Close the outer end of a flat motor that turns at up to 5,440 rpm, and hold its rear bearing. Datum: the motor housing's rim, on the shaft's axis; "in" means into the motor.

- Housing: bore 69.04 mm, rim 80 mm across, six M2.5 threads on a 74.5 mm circle, the first at 30°. Three also hold an outer cover, whose posts stand on your part.
- Bearing: 8 × 16 × 5 mm, its inner end 7.5 mm in. A wave washer behind it works at 0.8 mm.
- Shaft: 8 mm, ending level with the rim, with a magnet in its end.
- Winding: between 45 and 65 mm diameter, up to 1.5 mm in. Its leads leave at 0° through a gap 22 mm wide.
- Stator core: fills the housing's bore up to 4.5 mm in.
- Rotor: turns with the shaft, 30 mm bore, 42 mm outside, up to 3.5 mm in. Within that bore its hub comes up to 8.5 mm in.
- Sensor board: 30 × 34 mm, its underside about 2 mm from the magnet, with two M2.5 screws 27 mm apart across the 0° line. Its plug hangs under it towards 0°, from 12 mm out, less than 12 mm wide.

400 a year.

The bearing must run true to the housing's bore. I turn the locating spigot and the bearing seat in one chucking, from 6061-T6, and mill the rest afterwards.

The spigot is 68.98 mm across, 0.06 mm under the bore, and 4 mm deep. Inside it I clear a ring 3 mm deep between 22 and 66 mm diameter. The web then starts 1 mm inside the rim, 0.5 mm clear of the winding, and is 3 mm thick.

The bearing sits in a 22 mm boss. Its seat is 16.03 mm, a slide fit for retaining compound, and 5.8 mm deep: 5 for the bearing, 0.8 for the washer.

The outer face is 2 mm above the rim, which sets the board's distance from the magnet. A 19 mm recess makes room for the sensor. A 12 mm wide slot towards 0° goes right through the web for the plug, and the spigot is cut away over 22 mm for the leads. Six 2.9 mm holes take the screws of plate and cover.

CAD program (FreeCAD, mm):

```python
"""Motor end plate. The housing's rim lies at Z = 44.5, and +Z points out of the motor; 0 degrees is +X."""

import math

import FreeCAD as App
import Part
from FreeCAD import Vector

CLEAR = {2.5: 2.9, 3: 3.4, 4: 4.5, 5: 5.5}
LEAD_IN = 0.4
STATOR_D = 69
REAR_BEARING, REAR_BEARING_Z = (8, 16, 5), 37  # 688
SPRING_ROOM = 0.8
MOTOR_D = 80
MOTOR_Z1 = 44.5
MOTOR_CIRCLE = 74.5
MOTOR_BOLTS = 6
LEAD_NOTCH_W = 22
END_PLATE_Z1, PLUG_SLOT_W, PLUG_SLOT_X, PLUG_SLOT_R = 46.5, 12, 12, 2.5
END_PLATE_BOSS_D, END_PLATE_WEB_Z, SPIGOT_BORE, SPIGOT_Z = 22, 43.5, 66, 40.5  # a ring spigot reaches past the winding into the housing's bore
ENCODER_HOLE_Y = 13.5
END_PLATE_OUTSIDE = [(END_PLATE_BOSS_D / 2, REAR_BEARING_Z, 0.5), (END_PLATE_BOSS_D / 2, SPIGOT_Z), (STATOR_D / 2 - 0.01, SPIGOT_Z, 0.3), (STATOR_D / 2 - 0.01, MOTOR_Z1),
                     (MOTOR_D / 2, MOTOR_Z1, 0.3), (MOTOR_D / 2, END_PLATE_Z1)]
END_PLATE_INSIDE = [(REAR_BEARING[1] / 2 + 0.015, REAR_BEARING_Z, LEAD_IN), (REAR_BEARING[1] / 2 + 0.015, REAR_BEARING_Z + REAR_BEARING[2] + SPRING_ROOM),
                    (6, REAR_BEARING_Z + REAR_BEARING[2] + SPRING_ROOM), (6, MOTOR_Z1), (9.5, MOTOR_Z1), (9.5, END_PLATE_Z1)]


def chamfered(points):
    """A turned outline with its chamfers drawn; a chamfer at either end leads into the end face."""
    out = []
    for k, (r, z, *size) in enumerate(points):
        here = Vector(r, z, 0)
        if not size:
            out.append(here)
            continue
        for n in (k - 1, k + 1):
            if 0 <= n < len(points):
                other = Vector(points[n][0], points[n][1], 0)
                out.append(here + (other - here).normalize() * size[0])
            else:
                out.append(here)
    return [(round(p.x, 4), round(p.y, 4)) for p in out]


def lathe_outline(points, inward):
    """The same with the end chamfers opened toward the metal: inward is -1 for an outside, 1 for a bore."""
    line = chamfered(points)
    for end in (0, -1):
        if len(points[end]) > 2:
            line[end] = (line[end][0] + inward * points[end][2], line[end][1])
    return line


def section(points):
    """A half section to revolve about Z."""
    corners = [Vector(r, 0, z) for r, z in points]
    return Part.Face(Part.makePolygon(corners + corners[:1]))


def turned_section(outside, inside):
    return section(lathe_outline(outside, -1) + lathe_outline(inside, 1)[::-1])


def tube_section(bore, outside, z0, z1):
    return section([(bore / 2, z0), (outside / 2, z0), (outside / 2, z1), (bore / 2, z1)])


ORIGIN, AXIS = Vector(0, 0, 0), Vector(0, 0, 1)

part = turned_section(END_PLATE_OUTSIDE, END_PLATE_INSIDE).revolve(ORIGIN, AXIS, 360)
part = part.cut(tube_section(END_PLATE_BOSS_D, SPIGOT_BORE, SPIGOT_Z, END_PLATE_WEB_Z).revolve(ORIGIN, AXIS, 360))
part = part.cut(Part.makeBox(14, LEAD_NOTCH_W, 10, Vector(SPIGOT_BORE / 2 - 7, -LEAD_NOTCH_W / 2, END_PLATE_WEB_Z - 10)))

hole_z = SPIGOT_Z
hole_length = END_PLATE_Z1 + 1 - hole_z
for k in range(MOTOR_BOLTS):
    angle = math.radians(30 + k * 360 / MOTOR_BOLTS)
    place = Vector(MOTOR_CIRCLE / 2 * math.cos(angle), MOTOR_CIRCLE / 2 * math.sin(angle), hole_z)
    part = part.cut(Part.makeCylinder(CLEAR[2.5] / 2, hole_length, place))
for y in (ENCODER_HOLE_Y, -ENCODER_HOLE_Y):
    part = part.cut(Part.makeCylinder(1.25, hole_length, Vector(0, y, hole_z)))

slot = Part.makeBox(MOTOR_D, PLUG_SLOT_W, 4, Vector(PLUG_SLOT_X, -PLUG_SLOT_W / 2, END_PLATE_Z1 - 4))
slot = slot.makeFillet(PLUG_SLOT_R, [e for e in slot.Edges if e.BoundBox.ZLength > 3])
part = part.cut(slot)

result = part.removeSplitter()
Part.show(result)
```
